Sample cups stand in a lift-out tray made of two plates: a 3 mm floor and a 6 mm upper plate with holes, held 16 mm apart. Your part is the spacer along the tray's rear edge.

That edge is straight for 614 mm, between a bevel at one end and a notch at the other. The nearest cup holes are 47 mm across, with their centres 36 mm in from the edge. When the tray is pushed home, two round stops 480 mm apart meet the rear edge. They reach 10 mm above the underside of the floor.

Carried full, the tray weighs 100 N, and about a third of that hangs from this edge. Allow 50 N for the push against the stops. It gets wet, gritty and wiped every day. Quantity: 20 a year.

The spacer joins both plates and gives the stops something thicker than a 3 mm edge to meet. It lies flush with the tray's rear edge.

I make it from phenolic laminate, which takes daily wetting, and rout it as a plain bar 612 mm long, 10 mm wide and 16 mm high. The length leaves 1 mm at each end before the bevel and the notch. The cup holes begin 36 − 23.5 = 12.5 mm from the edge, so a 10 mm bar stays 2.5 mm clear of them.

Three 3.4 mm holes, at the middle and 290 mm to each side, pass M3 screws from the floor into the upper plate. Each then carries about 11 N of the hanging load. The upright corners have a 2 mm radius.

CAD program (build123d, mm):

```python
"""Tray back."""

from build123d import *

TRAY_LEFT = -322
TRAY_RIGHT = 325
TRAY_L = TRAY_RIGHT - TRAY_LEFT
TRAY_GAP = 16
TRAY_BAR = 10
TRAY_R = 2
TRAY_LEAD, TRAY_KEY = (8, 75), (25, 46)  # across and along: the rear corners' bevels, and the notch that lets the tray in one way only
BACK_L = TRAY_L - TRAY_LEAD[0] - TRAY_KEY[0] - 2
BACK_SCREWS = (-290, 0, 290)
CLEAR = {2.5: 2.9, 3: 3.4, 4: 4.5, 5: 5.5, 8: 9}
length = BACK_L
screws = BACK_SCREWS

with BuildPart() as bar:
    with BuildSketch():
        RectangleRounded(length, TRAY_BAR, TRAY_R)
        with Locations(*[(x, 0) for x in screws]):
            Circle(CLEAR[3] / 2, mode=Mode.SUBTRACT)
    extrude(amount=TRAY_GAP)

result = bar.part
```
